The base carries a linear module's guides and bearings and bolts flat to a machine. Measure x from the motor end, y from the centre line, z from the bed.

- Two 12 mm rails: y ±34, x 25 to 665, underside z 20, M3 screws at 25 mm pitch from x 32.5. The +y rail needs a sideways reference.
- Bearing housings, also on z 20: x 0–22 and 668–694. Each reaches y ±44 from z 20 up, and has M5 screws 13 mm apart at y ±30, and a 4 mm pin midway. They and the nut need y ±25 free down to z 11.
- Guide blocks reach y ±47.5.
- Bed: M6 at y ±34, x 45 to 645, pitch 100; 5 mm dowels at y 0, x 95 and 595.
- Side covers: seam z 33.3, outside y ±55, tongue 1.7 × 2 mm from y 51.5.
- End plate, at x 694: M4 at y ±38, z 8.
- Side slots: M3 nuts and 5.6 mm wide switches at z 26.5; M4 nuts at z 8.5.

An overrun puts 3.6 kN on one housing. Make 400 yearly.

One section runs the whole length and includes two slots on each side, so I extrude it in 6063-T6 and anodise it. A milled block would need every slot cut.

Two ledges carry the rails. They are extruded to z 21.5 and milled to z 20, with both seats and their holes cut in one holding so that they agree. A 1.5 mm shoulder left at y 40 locates the +y rail. The other rail has 0.5 mm of play, so it can be set parallel. At the housings the ledges are milled to z 20 over their full width, out to y 42.5; the housings overhang them by 1.5 mm a side.

The M6 threads enter the ledges 12 mm from below and the rails' M3 threads 8 mm from above. They miss each other because they are 12.5 mm apart along x.

Between the ledges the floor is 6 mm thick and the channel 51 mm wide, which clears the housings by 0.5 mm a side. The side walls are 6 mm; the 4 mm deep switch slot leaves 2 mm behind it. A groove 2.1 mm wide takes each cover's tongue.

The model, in CadQuery:

```python
"""Base."""

import cadquery as cq

STROKE, PARK_X = 500, 95
PITCH = {2: 0.4, 3: 0.5, 4: 0.7, 5: 0.8, 6: 1}
RUN_OUT = 2  # pitches of drilled hole under a blind thread
LEAD_IN = 0.5
PIN_TIGHT_D = 3.98
PIN_DEEP = 6
REAM_STOCK = 0.2
BODY_L = 694
BODY_W = 110
SEAM_Z = 33.3
DIE_R = 0.4
SIDE = BODY_W / 2
LOW_SLOT_Z, LOW_SLOT = 8.5, (4.5, 2, 7.4, 6)  # mouth, lip, width, depth: for DIN 562 M4 nuts
SENSOR_SLOT_Z, SENSOR_SLOT = 26.5, (4, 1.5, 6, 4)  # for DIN 562 M3 nuts
MOUNT_D, MOUNT_THREAD, MOUNT_PITCH, MOUNT_PAIRS, MOUNT_DOWEL_PITCH = 6, 12, 100, 7, 500  # M6 threads and two 5 H7 holes underneath
LOW_FLUTE = (14, 21, 2)
WALL_Y, GUTTER_Z, FLOOR_Z = 49, 16, 6
LEDGE_IN, LEDGE_OUT, SEAT_Z, SHOULDER_Z, SHOULDER_PLAY = 25.5, 42.5, 20, 21.5, 0.5
BASE_END_HOLES = [(y, 8) for y in (-38, 38)]
COVER_WALL = 3.5
TONGUE_T = 1.7
TONGUE_H = 2
TONGUE_PLAY = 0.2
END_THREAD = 12
RAIL_W = 12
RAIL_Y = 34
RAIL_PITCH = 25
RAIL_SCREWS = 26
RAIL_THREAD = 8
MID_X = PARK_X + STROKE / 2
RAIL_HOLES = [MID_X + (k - (RAIL_SCREWS - 1) / 2) * RAIL_PITCH for k in range(RAIL_SCREWS)]
FIXED_L = 22
SUPPORT_L = 26
FOOT_PITCH = 13
FOOT_Y = 30
FOOT_THREAD = 11
HOUSING_X = (FIXED_L / 2, BODY_L - SUPPORT_L / 2)
DOWEL_D = 5


def both(value):
    return (-value, value)


def grid(us, vs):
    return [(u, v) for u in us for v in vs]


MOUNT_HOLES = grid([MID_X + (k - (MOUNT_PAIRS - 1) / 2) * MOUNT_PITCH for k in range(MOUNT_PAIRS)], both(RAIL_Y))
MOUNT_DOWELS = [(MID_X + x, 0) for x in both(MOUNT_DOWEL_PITCH / 2)]
FOOT_HOLES, FOOT_PINS = grid(both(FOOT_PITCH / 2), both(FOOT_Y)), grid([0], both(FOOT_Y))


def tapped(body, face, points, size, depth):
    """A blind thread with its drilled run-out."""
    return (
        body.copyWorkplane(face)
        .pushPoints(points)
        .hole(size, depth)
        .pushPoints(points)
        .hole(size - PITCH[size], depth + RUN_OUT * PITCH[size])
    )


def reamed(body, face, points, d, depth):
    """A blind H7 hole with its pilot."""
    return (
        body.copyWorkplane(face)
        .pushPoints(points)
        .cskHole(d, d + 2 * LEAD_IN, 90, depth)
        .pushPoints(points)
        .hole(round(d, 1) - REAM_STOCK, depth + 1)
    )


def mirrored(half):
    return half + [(-y, z) for y, z in reversed(half)]


def t_slot(middle, mouth, lip, width, depth):
    """Corners (along the face, into it) of a T-slot."""
    flank = [(mouth / 2, 0), (mouth / 2, lip), (width / 2, lip), (width / 2, depth)]
    return [(middle - u, v) for u, v in flank] + [(middle + u, v) for u, v in reversed(flank)]


def flute(start, end, depth):
    return [(start, 0), (start, depth), (end, depth), (end, 0)]


def base_section():
    side = t_slot(LOW_SLOT_Z, *LOW_SLOT) + flute(*LOW_FLUTE) + t_slot(SENSOR_SLOT_Z, *SENSOR_SLOT)
    tongue = SIDE - COVER_WALL
    rebate = flute(tongue + TONGUE_T + TONGUE_PLAY, tongue - TONGUE_PLAY, TONGUE_H + TONGUE_PLAY)
    half = [(SIDE, 0), *[(SIDE - into, z) for z, into in side], (SIDE, SEAM_Z),
            *[(y, SEAM_Z - into) for y, into in rebate], (WALL_Y, SEAM_Z), (WALL_Y, GUTTER_Z), (LEDGE_OUT, GUTTER_Z),
            (LEDGE_OUT, SHOULDER_Z), (LEDGE_IN, SHOULDER_Z), (LEDGE_IN, FLOOR_Z)]
    return mirrored(half)


seat = cq.Workplane("XY", origin=(0, 0, SEAT_Z))
end = cq.Workplane("YZ", origin=(BODY_L, 0, 0))
underside = cq.Workplane(cq.Plane(origin=(0, 0, 0), xDir=(1, 0, 0), normal=(0, 0, -1)))

shoulder = RAIL_Y + RAIL_W / 2
base = cq.Workplane("YZ").polyline(base_section()).close().extrude(BODY_L).edges("|X").fillet(DIE_R)

# The rail seats: the +y rail is the master and lies against its shoulder.
base = base.cut(
    seat.center(BODY_L / 2, -SHOULDER_PLAY / 2)
    .rect(BODY_L, 2 * shoulder + SHOULDER_PLAY)
    .extrude(SHOULDER_Z - SEAT_Z)
)
for x, length in zip(HOUSING_X, (FIXED_L, SUPPORT_L)):
    base = base.cut(seat.center(x, 0).rect(length + 2, 2 * LEDGE_OUT).extrude(SHOULDER_Z - SEAT_Z))

base = tapped(base, seat, grid(RAIL_HOLES, both(RAIL_Y)), 3, RAIL_THREAD)
for middle in HOUSING_X:
    base = tapped(base, seat, [(middle + x, y) for x, y in FOOT_HOLES], 5, FOOT_THREAD)
    base = reamed(base, seat, [(middle + x, y) for x, y in FOOT_PINS], PIN_TIGHT_D, PIN_DEEP)
base = tapped(base, end, BASE_END_HOLES, 4, END_THREAD)

# The machine's screws come from below; its two dowels stand on the centre line.
base = tapped(base, underside, MOUNT_HOLES, MOUNT_D, MOUNT_THREAD)
base = (
    base.copyWorkplane(underside)
    .pushPoints(MOUNT_DOWELS)
    .cskHole(DOWEL_D, DOWEL_D + 2 * LEAD_IN, 90, FLOOR_Z)
)

result = base
```
